Design the conductor that warms the bimetal in one pole of a 100 A breaker. 300,000 a year.

Datum: the bay floor, and the rear face of the strap's upright part, with x forward.

- It carries 100 A continuously, and a 10 kA fault until the breaker clears. It should run warm, but not melt.
- Load terminal: copper, 17 mm wide, top face at height 23, ending at x = -2. The strap is joined on top of it.
- Two copper braids of 10 mm², 4.6 mm across, are welded near the floor at x = 4.2, their axes 0.3 mm to one side of the strap's middle and 4.4 mm to the other.
- A steel magnet yoke lies on the rear face from height 3.5 to 19. It is a channel 11 mm wide inside, with 1 mm radii in its corners.
- A bimetal, 9 mm wide, lies on the front face from height 3.7 up.
- Two 2 mm rivets at heights 7 and 13 clamp all three.
- Ribs on the floor at x = -0.1 and 8.8 locate its foot.

Copper of this size would stay too cool to drive a bimetal, so I choose phosphor bronze strip, 9 x 1.2 mm. That is 10.8 mm², or 9.3 A/mm² at 100 A, and 8.3 mm² beside the rivet holes.

The width comes from the magnet yoke: between its corner radii, 9 mm of the channel is flat, and the strap fills it.

The strap is a Z with two bends, made in a progressive die. The inside radius is 2.4 mm, twice the thickness. The upright is straight from 3.6 to 20.6 mm, so yoke and bimetal both lie flat against it. The top limb rests on the load terminal with about 3.6 mm of flat length, 32 mm² for brazing. The foot is 8.7 mm long overall, fits between the floor ribs, and gives the braids a flat to weld to. The outer braid lies about half over the strap's edge, so its weld needs a pull test. The strip stays unplated for brazing.

The part in CadQuery (millimetres):

```python
"""Heater strap. The origin lies 38.2 mm ahead of the upright's rear face and 3 mm below the bay floor."""

import cadquery as cq

FLOOR = 3
PIN_PLAY = 0.1
TERMINAL_Z = 26
HEATER_X, HEATER_T, HEATER_R, HEATER_W, HEATER_END, HEATER_TOE = -38.2, 1.2, 2.4, 9, -44.2, -29.5
RIVET_D, RIVETS_Z = 2, (10, 16)

outer_r = HEATER_R + HEATER_T

# Bent strip, seen from the side
heater = (
    cq.Workplane("XZ")
    .moveTo(HEATER_END, TERMINAL_Z)
    .lineTo(HEATER_X - HEATER_R, TERMINAL_Z)
    .tangentArcPoint((HEATER_R, -HEATER_R))
    .lineTo(HEATER_X, FLOOR + outer_r)
    .tangentArcPoint((outer_r, -outer_r))
    .lineTo(HEATER_TOE, FLOOR)
    .lineTo(HEATER_TOE, FLOOR + HEATER_T)
    .lineTo(HEATER_X + outer_r, FLOOR + HEATER_T)
    .tangentArcPoint((-HEATER_R, HEATER_R))
    .lineTo(HEATER_X + HEATER_T, TERMINAL_Z - HEATER_R)
    .tangentArcPoint((-outer_r, outer_r))
    .lineTo(HEATER_END, TERMINAL_Z + HEATER_T)
    .close()
    .extrude(HEATER_W / 2, both=True)
)

# Rounded corners at both ends
heater = heater.edges("|Z and (<X or >X)").fillet(1)

# Rivet holes
rivets = (
    cq.Workplane("YZ", origin=(HEATER_X - HEATER_T / 2, 0, 0))
    .pushPoints([(0, z) for z in RIVETS_Z])
    .circle((RIVET_D + PIN_PLAY) / 2)
    .extrude(2 * HEATER_T)
)

result = heater.cut(rivets)
```
